Two folding propeller blades turn on 10 mm shoulder bolts, 40 mm either side of a drone rotor's axis, and this piece supports the upper ends of the bolts and covers the bearing in the hub. With the hub's top face as zero, 20 mm washers on the blades' 30 mm eyes end at zero, the eyes lie from 2 to 14 mm below, the round hub is 39.2 mm across at the top, and the bolts' 16 mm heads stop 6 mm above, each with a stack of disc springs, 20 mm across and 2.4 mm high, under it that presses with 225 N. Each blade pulls outward with 3.2 kN, half of it at this end of its bolt; rain and pesticide come from above, and 240,000 are needed a year. The bearing's outer face lies 7 mm below zero. A third of the pieces serve lower rotors and hang upside down, with all of this turned over.

The two blades pull against each other, so the piece is first of all a strap between the bolts. I die-cast it in A380, because the cover, skirt and spring cups then come with it. The bolt holes are reamed to 10.05 mm, and it is tumbled and painted.

The plate is 4 mm thick, and 3.6 mm under the springs, which puts the spring stack exactly below the bolt head. Beside a hole about 18 mm of width is left: 1,600 / (18 × 3.6) = 25 MPa. Rims round the 20.6 mm cups centre the springs and add metal there.

A skirt reaches 12 mm down round the hub and centres the clamp. It is 24 mm in radius at most, so it passes the blade eyes by about 1 mm. A 0.5 mm relief over the hub makes the clamp bear on the washers only; otherwise the springs would press on the hub and not on the blades. On the upper rotors the closed dome keeps water off the bearing. On the lower ones a closed dome would be a cup without a drain: water that creeps in past the hub could rise to the skirt's edge, 12 - 7 = 5 mm past the bearing's face. So the 80,000 pieces for the lower rotors have a 5 mm hole through the middle of the dome, drilled when the bolt holes are reamed; the others stay closed. The model below is a piece for a lower rotor, and `lower = False` gives the closed one.

CAD program (CadQuery, mm):

```python
"""Blade clamp."""

import math
import cadquery as cq

BLADE_R = 40
BLADE_SEAT = 122
WASHER_T = 2
BLADE_ROOT = 12
CLAMP_Z, CLAMP_T = BLADE_SEAT + 2 * WASHER_T + BLADE_ROOT, 4
BLADE_SHOULDER, DISC_SPRING_H, DISC_SPRINGS = 22, 0.8, 3  # in series the springs take up 1.05 mm less or 0.9 more
SPRING_FLOOR = BLADE_SEAT + BLADE_SHOULDER - DISC_SPRINGS * DISC_SPRING_H - CLAMP_Z


def tan(degrees):
    return math.tan(math.radians(degrees))


def outline(corners):
    """A closed wire through corners (x, y, radius)."""
    face = cq.Face.makeFromWires(cq.Wire.makePolygon([cq.Vector(x, y, 0) for x, y, r in corners], close=True))
    for x, y, r in corners:
        corner = min(face.Vertices(), key=lambda v: (v.Center() - cq.Vector(x, y, 0)).Length)
        face = face.fillet2D(r, [corner])
    return face.outerWire()


def turned(profile):
    """A profile of (radius, z) turned about z."""
    return cq.Workplane("XZ").polyline(profile).close().revolve(360, (0, 0, 0), (0, 1, 0))


def post(d, z0, z1, draft=0):
    """A round of diameter d at z0 that narrows toward z1."""
    return turned([(0, z0), (d / 2, z0), (d / 2 - abs(z1 - z0) * tan(draft), z1), (0, z1)])


def ring(bore, d, z0, z1, draft=0):
    lean = abs(z1 - z0) * tan(draft)
    return turned([(bore / 2, z0), (d / 2, z0), (d / 2 - lean, z1), (bore / 2 + lean, z1)])


lower = True  # a lower rotor's clamp hangs upside down and needs the drain; an upper one's stays closed

tip = BLADE_R + 14
half = [(tip, 12, 12), (27, 16, 10), (7, 27, 12), (-7, 27, 12), (-27, 16, 10), (-tip, 12, 12)]
dome = turned([(0, CLAMP_T), (23, CLAMP_T), (22, 7), (18.5, 7), (18, 10), (0, 10)]).edges(">Z").fillet(1)

clamp = (
    cq.Workplane("XY")
    .add(outline(half + [(-x, -y, r) for x, y, r in half]))
    .toPending()
    .extrude(CLAMP_T, taper=2)
    .union(dome)
    .cut(post(30, 0, 7, 5))
    .union(turned([(19.75, 0), (24, 0), (23.6, -12), (20.2, -12)]))  # the skirt centres it on the hub
    .cut(post(39.5, 0, 0.5, 5))  # clear of the hub, so that it bears on the washers
)
for x in (BLADE_R, -BLADE_R):
    clamp = (
        clamp.union(ring(20.6, 25, CLAMP_T, 8, 5).translate((x, 0, 0)))
        .cut(post(20.6, CLAMP_T, SPRING_FLOOR, 5).translate((x, 0, 0)))
        .cut(cq.Workplane("XY").center(x, 0).circle(10.05 / 2).extrude(CLAMP_T))
    )
if lower:
    # through the middle of the dome
    clamp = clamp.cut(cq.Workplane("XY", origin=(0, 0, 10)).circle(5 / 2).extrude(-3.5))

result = clamp
```
